The lower left flank of a floor-washing robot needs a cover over wheel and water strainer, which staff pull off by hand. 300 a year.

Datum: floor level, at the joint with the front bumper; y runs to the rear. The outer face is flush with the body.

- Above: the side cover, its joint at z 198.
- Inside: four snap studs on 36 mm posts, to be bonded on at y 55 and 300, z 124 and 170. Their seats lie 40 mm in from the outer face.
- A bumper roller swings back to y 43, up to z 98, and must not touch.
- The bumper's end swings back too, inside the skirt, to y 37 and 8 mm in from the outer face.
- A stay behind the wheel, at y 542 to 545 and from z 180 up, ends 5 mm in from the outer face and backs the skirt.
- The squeegee swings past behind a line from y 480, z 55 to y 580, z 198.
- Floor clearance at least 50 mm.
- Knocks, spray, detergent.

A large, shallow panel at 300 a year suits vacuum forming: one simple mould, and the edges are routed afterwards. I use 4 mm ABS, which takes knocks and paint, and to which the studs' posts bond well.

A flat sheet this long would flap, so hem and heel turn inward by 12 mm over a 10 mm radius. Both returns lean, the hem by 6 mm over its depth, so that the skirt leaves the mould. Top and front edges stay plain and stop 0.5 mm short of their joints. The bumper's end passes inside the front edge with 4 mm to spare. The last 270 mm, behind the studs, lean on the stay when pushed; it stands 1 mm off the skin.

The hem is 55 mm above the floor. The heel is raked, from y 470 at the hem to y 570 at the top, which keeps it 10 mm ahead of the squeegee's line. At the lower front corner a notch reaches up to z 102 and back to y 46 at its top, widening downward, so the roller passes when the bumper gives.

The model, in build123d:

```python
"""Left skirt, in the robot's coordinates: x from its middle to the left, z from the floor, and y 280 less than the brief's."""

import functools
from build123d import *

SIDES = (1, -1)  # left, right
FAR = 1200  # beyond every piece
X = Vector(1, 0, 0)
WALL = 4
EDGE_R = 10
SEAM = 0.5
HALF = 300
CORNER_Y = -280
REAR_CORNER_Y = 290
HEM_Z = 55
BELT_Z = 198
CHIN_Z = 330
NOSE_Y = -390
SKIRT_TUCK = 12
SKIRT_HEEL_Y = 190
ROLLER_NOTCH = (223, 102)
SKIRT_NOTCH_Y = (-234, -222)


def both(half, middle=0):
    return (middle + half, middle - half)


def block(xs, ys, zs, mode=Mode.ADD):
    with Locations((sum(xs) / 2, sum(ys) / 2, sum(zs) / 2)):
        Box(abs(xs[1] - xs[0]), abs(ys[1] - ys[0]), abs(zs[1] - zs[0]), mode=mode)


def outline(plane, points, radius=0):
    """A sketch of one polygon, its corners rounded."""
    turn = sum(a[0] * b[1] - a[1] * b[0] for a, b in zip(points, points[1:] + points[:1]))
    with BuildSketch(plane) as sketch:
        Polygon(*(points if turn > 0 else points[::-1]), align=None)
        if radius:
            fillet(sketch.vertices(), radius)
    return sketch.sketch


def faceted(facets, inside, inset=0, radius=0, twin=True):
    """The solid round a point between planes through three corners each, moved in by inset; twin mirrors them in x."""
    with BuildPart(mode=Mode.PRIVATE) as solid:
        with Locations(inside):
            Box(2 * FAR, 2 * FAR, 2 * FAR)
        for corners in facets:
            for side in SIDES if twin else (1,):
                a, b, c = (Vector(side * x, y, z) for x, y, z in corners)
                normal = (b - a).cross(c - a).normalized()
                normal = normal if normal.dot(a - Vector(inside)) > 0 else -normal
                if side > 0 or abs(normal.X) > 1e-6:
                    split(bisect_by=Plane(a, z_dir=normal).offset(-inset), keep=Keep.BOTTOM)
        if radius:
            fillet(solid.edges(), radius - inset)
    return solid.part


def level(axis, value):
    """Three corners of a plane square to an axis."""
    return [tuple(value if k == "xyz".index(axis) else float(k == n) for k in range(3)) for n in range(3)]


@functools.cache
def skirt_form(inset):
    """A side skirt, tucked in along its hem and its raked heel."""
    face, edge = HALF, HALF - SKIRT_TUCK
    return faceted([level("x", face), level("x", face - 50), level("y", NOSE_Y), level("z", CHIN_Z), [(edge, 0, HEM_Z), (edge, 1, HEM_Z), (face, 0, HEM_Z + 6)],
                    [(edge, SKIRT_HEEL_Y, HEM_Z), (edge, REAR_CORNER_Y, BELT_Z), (face, REAR_CORNER_Y - 8, BELT_Z)]], (edge, 0, BELT_Z), inset, EDGE_R, twin=False)


def skin(form, xs=both(FAR), ys=both(FAR), zs=both(FAR)):
    """The wall of a form, trimmed to a box."""
    add(form(0))
    block(xs, ys, zs, Mode.INTERSECT)
    add(form(WALL), mode=Mode.SUBTRACT)


def skirt_notch():
    top, foot = SKIRT_NOTCH_Y
    return outline(Plane.YZ.offset(HALF), [(CORNER_Y - 12, HEM_Z - 12), (CORNER_Y - 12, ROLLER_NOTCH[1]), (top, ROLLER_NOTCH[1]), (foot, HEM_Z - 12)], 6)


@functools.cache
def make_left_skirt():
    with BuildPart() as skirt:
        skin(skirt_form, (HALF - SKIRT_TUCK, FAR), (CORNER_Y + SEAM, FAR), (0, BELT_Z - SEAM))
        extrude(skirt_notch(), SKIRT_TUCK, -X, mode=Mode.SUBTRACT)
    return skirt.part


result = make_left_skirt()
```
